Inside a robot's shank a compression spring relieves the ankle motor at every step, and it needs something to stand on and to keep it straight. Measured down from the motor block's underside, an M6 stud projects 8 mm, the spring's lower washer (held by an M6 x 12 screw) must sit at 220 mm, and a moving lug with a 10.5 mm hole pushes on the spring's top, its underside travelling between 58 and 118 mm. The spring has a 13 mm bore and presses with up to 260 N, millions of times, in a dry closed housing; sixty are needed a year.

The spring pushes the washer away from the motor block, so the rod is in tension and can't buckle. That allows a plain bar: 9.525 mm (3/8 inch) stainless steel 303, used at its stock diameter, cut to 220 mm, faced, and tapped M6 at both ends.

The diameter follows from the lug's hole. It leaves about 0.5 mm all round, so the lug slides past without being guided by the rod, and 1.7 mm inside the spring, which can't bow far before the rod steadies it.

Each thread is about 14 mm deep, which takes the stud at the top and the washer's screw below with room for the tap. The weakest section is the tube round a thread: π/4 x (9.525² - 6²) = 43 mm², so 260 N makes only 6 MPa. Both ends are alike, so the rod can't be fitted the wrong way round. Stainless steel needs no coating for the lug to wear off.

The model, in CadQuery:

```python
"""Spring rod, upright as it hangs in the shank: z = 0 is the height of the knee's axis, 165 mm above the motor block's underside."""

import cadquery as cq

MOTOR_Z = (-165, -89)
SPRING_END = -385
SPRING_ROD = 9.525
PITCH = {3: 0.5, 4: 0.7, 5: 0.8, 6: 1, 8: 1.25}


def tapped(body, face, d, length):
    """A thread in the middle of an end face: blind, with room for the tap."""
    pitch = PITCH[d]
    depth = length + 2 * pitch
    body = body.faces(face).workplane().hole(d - pitch, depth + 2 * pitch)
    return body.faces(face).workplane().hole(d, depth)


guide = (
    cq.Workplane("XY", origin=(0, 0, SPRING_END))
    .circle(SPRING_ROD / 2)
    .extrude(MOTOR_Z[0] - SPRING_END)
)
for end in (">Z", "<Z"):
    guide = tapped(guide, end, 6, 12)

result = guide
```
